The screws that hold the breaker's live parts are driven from behind, and their heads stay live at 208 V in open wells. The breaker is then bolted against two earthed steel rails that run right across some of those wells. Something has to lie between.

From the centre of the breaker's back: the case is about 357 × 283 mm. Four ears, each 40 × 27, stick out at the sides to ±210, flush with the back. M8 mounting bolts pass through them at ±196 across and ±75.5 up. The sixteen wells are 14 mm across; the outermost are centred at ±145 across and ±69 up. The rails are 64 mm high, centred on the bolts.

The breaker must sit flat on its rails, without strain in the ears when the bolts are tightened. Every millimetre here pushes the breaker forward, so stay thin. Expect 40 °C air, and more inside the case. 1,200 a year.

One flat insulating sheet can close all sixteen wells. It is GPO-3, a glass polyester laminate made for electrical barriers, 1 mm thick. A router cuts the outline and holes, so 1,200 a year need no die.

The main field is 354 × 280 mm, about 1 mm inside the edge of the case all round, so nothing overhangs. Two strips, 419 × 26, carry it out under the ears. Without them each ear would stand 1 mm off its rail, and the bolt would bend it back. With them the whole breaker rests on one thickness.

The only holes are four of 9 mm for the mounting bolts. The nearest live well is 51.4 mm from a bolt's centre, which leaves 51.4 − 7 − 4.5 = 40 mm of unbroken sheet between the two edges.

All corners have a 5 mm radius.

The part in CadQuery (millimetres):

```python
"""Back sheet."""

import cadquery as cq

M8_HOLE = 9
BACK_SHEET = 1
CASE = (354, 280)
EAR_X = 196
EAR_Y = 75.5
EARS = [(i * EAR_X, j * EAR_Y) for i in (-1, 1) for j in (-1, 1)]


def make_back_sheet():
    """Covers the live screw heads in the breaker's back."""
    ears = (
        cq.Workplane("XY")
        .pushPoints([(0, -EAR_Y), (0, EAR_Y)])
        .rect(2 * EAR_X + 27, 26)
        .extrude(-BACK_SHEET)
    )
    return (
        cq.Workplane("XY")
        .rect(*CASE)
        .extrude(-BACK_SHEET)
        .union(ears)
        .edges("|Z")
        .fillet(5)
        .faces(">Z")
        .workplane(origin=(0, 0, 0))
        .pushPoints(EARS)
        .hole(M8_HOLE)
    )


result = make_back_sheet()
```
